In a pool robot, dirty water rises through a slot of 150 x 25 mm (corners R3) into a filter basket that the owner lifts out after every use. The slot ends in an upright rim 2.6 mm wide, and with the lid shut the basket's flat floor stops 2.8 mm above it; this part closes that gap, so that no water slips past the filter. The lid can spare about 10 N to hold the basket down. It stays wet with chlorinated water, and 20,000 a year are wanted.

With only 10 N to spread along a rim some 360 mm round, a solid rubber ring would hold the basket up. Soft closed-cell foam gives way and does not soak up water.

The ring is 4 mm thick, so the 2.8 mm gap squeezes it by 30%. That still seals if the basket sits a few tenths high.

Its opening is 151 x 26 mm, 0.5 mm back from the slot on every side, so the edge does not hang in the stream. The band is 4 mm wide. About 2 mm of it rests on the rim and the rest overhangs outward, which makes the ring easier to handle and forgives a crooked placing. It is bonded to the rim, so it stays behind when the basket comes out. A steel-rule die cuts it from sheet.

The part in build123d (millimetres):

```python
"""Basket gasket."""

from functools import cache
from build123d import *

SUB = Mode.SUBTRACT
INLET = (75, 58, 83)  # half width, front and back of the 150 x 25 inlet
THROAT_GASKET = 4


@cache
def make_basket_gasket():
    """Soft closed-cell foam, bonded on the inlet's throat; the shut lid presses the basket 30% into it, with about 10 N."""
    x, y0, y1 = INLET
    with BuildPart() as gasket:
        with BuildSketch():
            RectangleRounded(2 * x + 9, y1 - y0 + 9, 7)
            RectangleRounded(2 * x + 1, y1 - y0 + 1, 3, mode=SUB)
        extrude(amount=THROAT_GASKET)
    return gasket.part


result = make_basket_gasket()
```
